This piece joins a small reducer to the end of a robot's arm tube and leads the drive belt to it. Zero is the vertical tool axis at the level of the tube's underside. The tube, 60 x 60 mm with 4 mm walls, begins 51 mm behind the axis; M6 screws come up through its lower wall at 72 and 104 mm, 15 mm either side of centre, and 6 mm pins at 62 and 110 mm. The reducer comes from below with a 48 mm pilot 10 mm high and a 30 mm neck, held by six M4 screws on a 71 mm circle. Its pulley, 36 mm across the flanges, sits at 41 to 54 mm; the 9 mm belt runs back inside the tube. A 5 mm reference pin enters from below, 52 mm ahead of the axis. The wrist carries 5 kg and turns it with up to 30 N m. It enters presses, so nothing may stand more than 3 mm above the tube, and the belt must be changeable. 300 a year.

Reducer seat, belt way and tube joint must agree with each other, so I mill them in one block of aluminium, from four sides, and anodise it.

The body is 70 mm wide and 58 mm high; a 2 mm lid brings it level with the tube, and only the heads of its four M3 screws stand 1.7 mm higher. A tongue, 51 mm wide, enters the tube and rests on its lower wall. It ends at 27 mm, so that the belt runs above it. Two reamed holes in the tongue, 48 mm apart, hold the angle: 30 N m puts 30 / 0.048 = 625 N on each pin.

From below, a 48 mm seat centres the reducer, and a 40 mm bore lets its neck through. Above 30 mm, a slot 50 mm wide opens toward the tube for the belt. Round the pulley it widens to 56 mm, which leaves 10 mm beside the flange to pass a new belt over it once the lid is off. The front slopes down to 38 mm at the nose.

CAD program (OpenSCAD, mm):

```openscad
// Wrist housing.

$fn = 96;
eps = 0.01;

PITCH = [[3, 0.5], [4, 0.7], [6, 1]];
CORE = [[3, 2.5], [4, 3.3], [6, 5]];
LEAD_IN = 0.5;
TIGHT = 0.02;
TURN_ZERO_PIN = 5;  // a pin through a slot into a reamed hole sets the axis to its reference
WAVE_PILOT = 48;
TUBE = 60;
TUBE_WALL = 4;
TUBE_PLAY = 0.5;
WRIST_NOSE = -70;
WRIST_SLOPE_X = -34;
WRIST_BACK = 50;
WRIST_W = 70;
LID_T = 2;
TONGUE_BOLTS = grid([72, 104], both(15));
TONGUE_DOWELS = grid([62, 110], [0]);
LID_BOLTS = grid([-18, 38], both(30));
HUB_BOLTS = ring(71, 6);
TURN_ZERO_AT = [-52, 0];
top = TUBE - LID_T;

function grid(us, vs) = [for (u = us, v = vs) [u, v]];
function both(a) = [-a, a];
function ring(d, count) = [for (k = [0 : count - 1]) d / 2 * [cos(360 * k / count), sin(360 * k / count)]];

module block(x, y, z) {
    translate([x[0], y[0], z[0]])
        cube([x[1] - x[0], y[1] - y[0], z[1] - z[0]]);
}

// Holes from the face at z = 0, upward into the part.
module holes(d, at, depth) {
    for (p = at)
        translate([p[0], p[1], -eps])
            cylinder(d = d, h = depth + eps);
}

// Blind threads, drilled three pitches deeper.
module tapped(d, at, depth) {
    holes(d, at, depth);
    holes(lookup(d, CORE), at, depth + 3 * lookup(d, PITCH));
}

// Blind dowel holes, drilled 2 deeper.
module reamed(d, at, depth) {
    holes(d, at, depth);
    holes(round(d) - 0.2, at, depth + 2);
}

// A bore for a pilot or bearing, with its lead-in.
module seat(d, at, depth) {
    holes(d, at, depth);
    for (p = at)
        translate([p[0], p[1], -eps])
            cylinder(r1 = d / 2 + LEAD_IN + eps, r2 = d / 2, h = LEAD_IN + eps);
}

module slot(at, length, width, z) {
    translate([at[0], at[1], z[0]])
        linear_extrude(height = z[1] - z[0])
            hull()
                for (x = both((length - width) / 2))
                    translate([x, 0]) circle(d = width);
}

difference() {
    union() {
        rotate([90, 0, 0])
            linear_extrude(height = WRIST_W, center = true)
                polygon([[WRIST_NOSE, 0], [WRIST_BACK, 0], [WRIST_BACK, top], [WRIST_SLOPE_X, top], [WRIST_NOSE, 38]]);
        block([WRIST_BACK - eps, 118], both(TUBE / 2 - TUBE_WALL - TUBE_PLAY), [TUBE_WALL, 27]);  // the tongue in the tube
    }

    slot([WRIST_BACK, 0], 2 * WRIST_BACK + 50, 50, [30, top + eps]);
    translate([0, 0, top]) mirror([0, 0, 1])
        holes(56, [[0, 0]], top - 30);  // room to pass the belt over the pulley's flange
    seat(WAVE_PILOT, [[0, 0]], 11);
    holes(40, [[0, 0]], 30 + eps);
    tapped(4, HUB_BOLTS, 14);
    reamed(TURN_ZERO_PIN + TIGHT, [TURN_ZERO_AT], 12);
    translate([0, 0, TUBE_WALL]) {
        tapped(6, TONGUE_BOLTS, 15);
        reamed(6 - TIGHT, TONGUE_DOWELS, 12);
    }
    translate([0, 0, top]) mirror([0, 0, 1])
        tapped(3, LID_BOLTS, 8);
}
```
